- Steadies battery blocks lengthwise in a robot's steel battery box, so that they neither shift nor rattle.
- Datum: the surface on which the blocks stand, the top of a foam pad glued to the box's floor.
- Four blocks of 9.4 kg stand in two rows. Each row is 250 wide, in a box 254 wide inside.
- Two gaps of 36.5 need filling: between the end wall and the first row, and between the rows. The second row stands against the far wall.
- In the middle gap, leads hang down to 73 above the datum.
- An emergency stop gives up to 7 m/s² when the robot is empty; there the tyres' grip, about 0.7, sets the limit.
- The blocks are lowered in from above by hand, and get warm when charged.
- 80 a year.

Stopping two rows takes 37.6 kg x 7 m/s² = 263 N. Friction on the foam floor, taken as 0.3, gives 0.3 x 369 N = 111 N. That leaves 152 N, and the pads should press at least that hard from the start. A rigid spacer would need shimming to each box, so I use closed-cell foam, which takes up the scatter of folded sheet and moulded cases.

Cut 42 wide for a gap of 36.5, it is squeezed by 13 %. A grade that gives 50 kPa at a quarter's squeeze then presses with roughly 26 kPa. Over 250 x 25 that is about 160 N, an estimate to be tried on the first box.

The length of 250 backs both blocks of a row. The height of 25 keeps the pad low, 48 under the hanging leads. It is a plain rectangle, laser-cut from 25 mm sheet, so it needs no cutting die.

The model, in FreeCAD:

```python
"""Spacer pad."""

import FreeCAD as App
import Part
from FreeCAD import Vector

SIDE_Y = 228
SIDE_T = 3
BOX_HALF = 129
BOX_LEFT = -196
BOX_RIGHT = SIDE_Y + SIDE_T
BOX_T = 2
CELL = (125, 175, 166)  # 12 V 28 Ah
FLOOR_PAD_T, SPACER_T, DIVIDER_L = 3, 25, 160  # closed-cell foam, 50 kPa at a quarter's squeeze
DIVIDER_T, SPACER_W = 6, 42  # as cut; squeezed into their gaps, they wedge the blocks
BOX_L = BOX_RIGHT - BOX_LEFT
PADS = {  # length, width and thickness of the foam round the blocks
    "floor": (2 * BOX_HALF - 4 * BOX_T, BOX_L - 4 * BOX_T, FLOOR_PAD_T),
    "spacer": (2 * CELL[0], SPACER_W, SPACER_T),
    "divider": (DIVIDER_L, SPACER_T, DIVIDER_T)}
kind = "spacer"

length, width, thickness = PADS[kind]
foam = Part.makeBox(length, width, thickness, Vector(-length / 2, -width / 2, 0))

result = foam
Part.show(result)
```
